Please design the metal frame that joins a kettle's wooden grip to its body. Distances are back from the kettle's axis and up from the table.

The grip runs over the lid and has two blind sockets, 5.1 mm in diameter and 17 mm apart, 194 mm up. They open 62 mm back and end at 12 mm. A 2 mm coiled pin crosses each socket vertically, at 22 mm.

The body offers a steel foot with a flat of 24 x 21 mm, the longer side down the slope. Its centre is 73.8 mm back and 101.5 mm up, and it faces back and upward, 40.5 degrees above level. The frame will be fixed there for good.

The hand lifts 40 N on the axis, and nothing may bend permanently. The frame should carry little heat to the wood. Leave the space in front of the lid open. We build 100,000 a year.

Slender rods carry little heat, and the sockets call for 5 mm. The frame is one 304 rod, bent double on a CNC bender: both ends enter the grip, and the closed loop lies on the foot, where there is length to weld along each leg.

From the sockets the rods run back, turn down in a bend of 27 mm radius and lean 28 degrees toward the body. A 10 mm bend lays them flat on the foot. The farthest point of the centreline is 90 mm from the load, and the stress peaks there: 40 N x 90 mm / 2 / 12.3 mm³ = 147 MPa, against 230 for soft 304. A 4 mm rod would reach 286 MPa.

The ends have 0.5 mm chamfers to enter the sockets, and stop on their floors. That lines up the 2 mm cross holes with the pins.

The model, in OpenSCAD:

```openscad
// Rod frame.

$fn = 96;

DOME_R = 91;
DOME_Z = 38.5;
FOOT_RISE = 40.5;
FOOT_H = 6;
ROD_D = 5;
ROD_GAP = 17;
ROD_Z = 194;
BOW_X = 90;
BOW_R = 27;
LEG_LEAN = 28;
HEEL_R = 10;
LOOP_END = 14;
GRIP_REAR = 62;
GRIP_TOP = 204.5;
GRIP_H = 18.5;
SOCKET_L = 50;
ROD_CHAMFER = 0.5;
PIN_D = 2;
PIN_L = 14;
PIN_IN = 40;
PINS = [for (side = [-1, 1]) [GRIP_REAR - PIN_IN, side * ROD_GAP / 2]];
EPS = 0.01;

// Directions and points in the XZ plane, as (x, z)
down = [-sin(LEG_LEAN), -cos(LEG_LEAN)];
along = [sin(FOOT_RISE), -cos(FOOT_RISE)];
out = [cos(FOOT_RISE), sin(FOOT_RISE)];

seat = [0, DOME_Z] + out * (DOME_R + FOOT_H + ROD_D / 2);
tip = [GRIP_REAR - SOCKET_L, ROD_Z];
bow_trim = BOW_R * tan(45 + LEG_LEAN / 2);
bow = [BOW_X - BOW_R + bow_trim, ROD_Z];
heel_trim = HEEL_R * tan((LEG_LEAN + FOOT_RISE) / 2);
heel = bow + down * (((seat - bow) * out) / (down * out));
loop = seat + along * (LOOP_END - ROD_GAP / 2);

bow_end = bow + down * bow_trim;
heel_start = heel - down * heel_trim;
heel_end = heel + along * heel_trim;

// Straight rod between two points, run on by EPS into its neighbours
module rod(from, to) {
    run = to - from;
    translate(from)
        rotate([0, 90, atan2(run.y, run.x)])
            translate([0, 0, -EPS])
                cylinder(d = ROD_D, h = norm(run) + 2 * EPS);
}

// Rod bent round a centre, counterclockwise from the start angle
module bend(centre, r, start, sweep) {
    translate(centre)
        rotate(start)
            rotate_extrude(angle = sweep)
                translate([r, 0])
                    circle(d = ROD_D);
}

// Rod end in the grip, with a chamfered tip
module grip_rod() {
    length = BOW_X - BOW_R - tip.x + EPS;
    translate(tip)
        rotate([0, 90, 0])
            hull() {
                cylinder(d = ROD_D - 2 * ROD_CHAMFER, h = length);
                translate([0, 0, ROD_CHAMFER])
                    cylinder(d = ROD_D, h = length - ROD_CHAMFER);
            }
}

// Out of the grip, round the bow, down the leg and along the foot
module leg() {
    translate([0, -ROD_GAP / 2, 0])
        rotate([90, 0, 0]) {
            grip_rod();
            bend([BOW_X - BOW_R, ROD_Z - BOW_R], BOW_R, -LEG_LEAN, 90 + LEG_LEAN);
            rod(bow_end, heel_start);
            bend(heel_end + out * HEEL_R, HEEL_R, 180 - LEG_LEAN, LEG_LEAN + FOOT_RISE);
            rod(heel_end, loop);
        }
}

// Back by a loop
module turn() {
    translate([loop.x, 0, loop.y])
        rotate([0, 90 - FOOT_RISE, 0])
            bend([0, 0], ROD_GAP / 2, -90, 180);
}

module pins() {
    for (p = PINS)
        translate([p.x, p.y, GRIP_TOP - GRIP_H])
            cylinder(d = PIN_D, h = PIN_L);
}

difference() {
    union() {
        leg();
        turn();
        mirror([0, 1, 0]) leg();
    }
    pins();
}
```
